Lid of a table-top control unit, wiped daily. Origin at the plan's centre on the table, z up, sizes in mm.

- Base rim at z = 14: eight-sided, 154 x 120, bowed sides, facets from (74.5, 39.5) to (58.5, 55). Its lip stands 2 high, 1.2 inside the edge.
- Base towers end at z = 45, at (±54.5, ±44.5), with 3.4 holes.
- Display panel: 1.5 thick, glued in, edge 6.2 inside the rim's outline, face at z = 60. It has a gate mark underneath at (0, 50.8).
- Light unit under it: 56 x 39, centred on (34, 16.5), with a gate mark on its edge at (34, 36).
- Circuit board: top at z = 51.5, holes at (-1, -34), (-1, 32), (17, -19), (58, -19).
- Touch springs, 8 across, from board to panel: x = 10.6, 24.2, 37.8, 51.4 at y = -32.3, and (31, -16).
- At the +x end, centred on z = 14: a 9.6 square hose neck at y = 0, and a 12.4 x 6.5 charging plug at y = 22.5.
- 20,000 a year.

The lid has to locate on the base, hold the panel flush and carry the circuit board. I mould it in ABS, opening along z. The walls are 2.2 mm thick and lean in by 0.5 mm up to the shoulder, for draft.

A 2 mm deck with its underside at z = 56.5 carries the 1.5 mm panel, so its face comes out at 60. The recess leaves about 0.15 mm round the panel. Openings in the deck pass the light unit and the five springs.

At the seam the wall is thinned from inside to a 1 mm skirt, which drops over the base's lip with about 0.2 mm of play.

Four bosses come down to the towers at z = 45, with 2.3 mm pilot holes for 2.9 mm tapping screws from below. Four smaller ones stop at z = 51.5 and set the board's height. The two end openings are half holes, open at the seam, so they need no slides.

The part in FreeCAD (millimetres):

```python
"""Upper shell."""

import math

import FreeCAD as App
import Part
from FreeCAD import Vector

CASE_X, CASE_Y = 77, 60  # half length and half width, over the bowed sides
END_CORNER, SIDE_CORNER = (74.5, 39.5), (58.5, 55)  # the two ends of a corner facet
CORNER_R = 3
SEAM_Z = 14
SHOULDER_Z = 57
TOP_Z = 60
WALL = 2.2
SHOULDER_IN = 0.5
BEVEL_IN, RIM_IN = 3, 6.2
STEP_IN, STEP_H = 3.8, 0.4  # the raised lip round the panel
LIP_H, LIP_IN, LIP_PLAY = 2, 1.2, 0.15
PANEL_T, DECK_T = 1.5, 2
PANEL_Z = TOP_Z - PANEL_T
DECK_Z = PANEL_Z - DECK_T
CASE_SCREWS = [(i * 54.5, j * 44.5) for i in (-1, 1) for j in (-1, 1)]
TOWER_Z = 45
BIG_BOSS, SMALL_BOSS = (5.8, 2.3), (4.4, 1.75)  # outside and pilot hole
CORE_TAPER = 0.01
DISPLAY_X = 31
KEYS = [(DISPLAY_X + (k - 1.5) * 13.6, -32.3) for k in range(4)] + [(DISPLAY_X, -16)]  # touch keys
WINDOW_AT, WINDOW = (DISPLAY_X + 3, 16.5), (56, 39)
PANEL_GATE, MASK_GATE = (0, CASE_Y - RIM_IN - 3), (WINDOW_AT[0], WINDOW_AT[1] + WINDOW[1] / 2)
GUIDE_T = 1
MASK_H = 5.7
MASK_GAP = 0.3
SPRING_D = 8
CONTROL_Z = PANEL_Z - GUIDE_T - MASK_H - MASK_GAP  # upper face of the control board
CONTROL_SCREWS = [(-1, -34), (-1, 32), (17, -19), (58, -19)]
SOCKET_D = 9.6
SOCKET_CORNER = 2  # the socket's neck is square between its flanges, so that it cannot turn in the case
USB_Y, USB_NOTCH = 22.5, (13.2, 7.2)  # USB Type-C plug body, 12.35 x 6.5

X_AXIS, Z_AXIS = Vector(1, 0, 0), Vector(0, 0, 1)


def turned(*profile):
    """A solid of revolution about z from (radius, z) corners."""
    points = [Vector(r, 0, z) for r, z in profile]
    face = Part.Face(Part.makePolygon(points + points[:1]))
    return face.revolve(Vector(0, 0, 0), Z_AXIS, 360)


def boss(size, height, depth=20):
    """A screw boss that stands on z = 0; its pilot hole reaches its foot, or depth at most."""
    outside, pilot = size
    floor = max(0, height - depth)
    hole = [(pilot / 2 + 0.3, height), (pilot / 2, height - 0.5), (pilot / 2 - CORE_TAPER * (height - floor), floor)]
    return turned((outside / 2 + CORE_TAPER * height, 0), (outside / 2, height), *hole, *[(0, floor), (0, 0)] * (floor > 0))


def hung(solid, x, y):
    """The solid turned upside down under the deck."""
    return solid.rotated(Vector(0, 0, 0), X_AXIS, 180).translated(Vector(x, y, DECK_Z))


def rounded_box(length, width, height, corner, radius, axis):
    """A box with its edges along the axis rounded."""
    box = Part.makeBox(length, width, height, corner)
    edges = [e for e in box.Edges if abs(e.tangentAt(e.FirstParameter).dot(axis)) > 0.9]
    return box.makeFillet(radius, edges)


def corner_round(corner, other, bow):
    """Start, middle and end of the rounding from a bowed side to the facet that runs from corner to other."""
    along = (other - corner).normalize()
    inward = Vector(-along.y, along.x, 0)
    if inward.dot(corner) > 0:
        inward = inward * -1
    start = corner + inward * CORNER_R
    offset = start - bow.Center
    b = offset.dot(along)
    t = -b - math.sqrt(b ** 2 - offset.dot(offset) + (bow.Radius - CORNER_R) ** 2)
    centre = start + along * t
    to_bow = (centre - bow.Center).normalize()
    to_middle = (to_bow - inward).normalize()
    return [centre + to_bow * CORNER_R, centre + to_middle * CORNER_R, centre - inward * CORNER_R]


def case_plan(inset, z):
    """The eight-sided plan with its bowed sides, drawn in by inset, at height z."""
    ex, ey = END_CORNER[0] - inset, END_CORNER[1] - 0.35 * inset
    sx, sy = SIDE_CORNER[0] - 0.35 * inset, SIDE_CORNER[1] - inset
    tip_x, tip_y = CASE_X - inset, CASE_Y - inset
    end, side = Vector(ex, ey, 0), Vector(sx, sy, 0)
    end_bow = Part.Circle(Vector(ex, -ey, 0), Vector(tip_x, 0, 0), end)
    side_bow = Part.Circle(side, Vector(0, tip_y, 0), Vector(-sx, sy, 0))
    quarter = corner_round(end, side, end_bow) + corner_round(side, end, side_bow)[::-1]

    corners = []
    for i, j in ((1, 1), (-1, 1), (-1, -1), (1, -1)):
        points = [Vector(i * p.x, j * p.y, z) for p in quarter]
        corners.append(points if i == j else points[::-1])
    tips = [Vector(0, tip_y, z), Vector(-tip_x, 0, z), Vector(0, -tip_y, z), Vector(tip_x, 0, z)]

    edges = []
    for k in range(4):
        p = corners[k]
        edges.append(Part.Arc(p[0], p[1], p[2]).toShape())
        edges.append(Part.LineSegment(p[2], p[3]).toShape())
        edges.append(Part.Arc(p[3], p[4], p[5]).toShape())
        edges.append(Part.Arc(p[5], tips[k], corners[(k + 1) % 4][0]).toShape())
    return Part.Wire(edges)


def case_body(*levels):
    """The plan lofted through (z, inset) levels."""
    return Part.makeLoft([case_plan(inset, z) for z, inset in levels], True, True)


def port_notches(reach=8):
    """The openings for the hose socket and the charging plug, half in each shell."""
    x = CASE_X - 5
    socket = SOCKET_D + 0.1
    width, height = USB_NOTCH
    return [
        rounded_box(reach, socket, socket, Vector(x, -socket / 2, SEAM_Z - socket / 2), SOCKET_CORNER, X_AXIS),
        rounded_box(reach, width, height, Vector(x, USB_Y - width / 2, SEAM_Z - height / 2), 2.5, X_AXIS),
    ]


shell = case_body((SEAM_Z, 0), (SHOULDER_Z, SHOULDER_IN), (TOP_Z - STEP_H - 0.6, BEVEL_IN - 1), (TOP_Z - STEP_H, BEVEL_IN))
shell = shell.fuse(case_body((TOP_Z - STEP_H, STEP_IN), (TOP_Z, STEP_IN + 0.2))).removeSplitter()
shell = shell.cut(case_body((SEAM_Z - 1, WALL), (DECK_Z, WALL + SHOULDER_IN)))
shell = shell.cut(case_body((SEAM_Z - 1, LIP_IN - LIP_PLAY - 0.05), (SEAM_Z + LIP_H + 0.2, LIP_IN - LIP_PLAY + 0.05)))
shell = shell.cut(case_body((PANEL_Z, RIM_IN - 0.15), (TOP_Z + 1, RIM_IN - 0.25)))

bosses = [hung(boss(BIG_BOSS, DECK_Z - TOWER_Z), x, y) for x, y in CASE_SCREWS]
bosses += [hung(boss(SMALL_BOSS, DECK_Z - CONTROL_Z), x, y) for x, y in CONTROL_SCREWS]
shell = shell.fuse(bosses).removeSplitter()
# the small pilot holes go on into the deck
shell = shell.cut([Part.makeCylinder(SMALL_BOSS[1] / 2 - 0.05, 0.8, Vector(x, y, DECK_Z)) for x, y in CONTROL_SCREWS])

# openings under the panel
length, width = WINDOW[0] + 0.4, WINDOW[1] + 0.4
window_corner = Vector(WINDOW_AT[0] - length / 2, WINDOW_AT[1] - width / 2, DECK_Z)
openings = [rounded_box(length, width, DECK_T, window_corner, 2, Z_AXIS)]
openings += [Part.makeCylinder(SPRING_D / 2 + 0.6, DECK_T, Vector(x, y, DECK_Z)) for x, y in KEYS]
# room for the gate marks
openings += [Part.makeCylinder(2.5, DECK_T, Vector(x, y, DECK_Z)) for x, y in (PANEL_GATE, MASK_GATE)]
shell = shell.cut(openings)
shell = shell.cut(port_notches())

result = shell.removeSplitter()
Part.show(result)
```
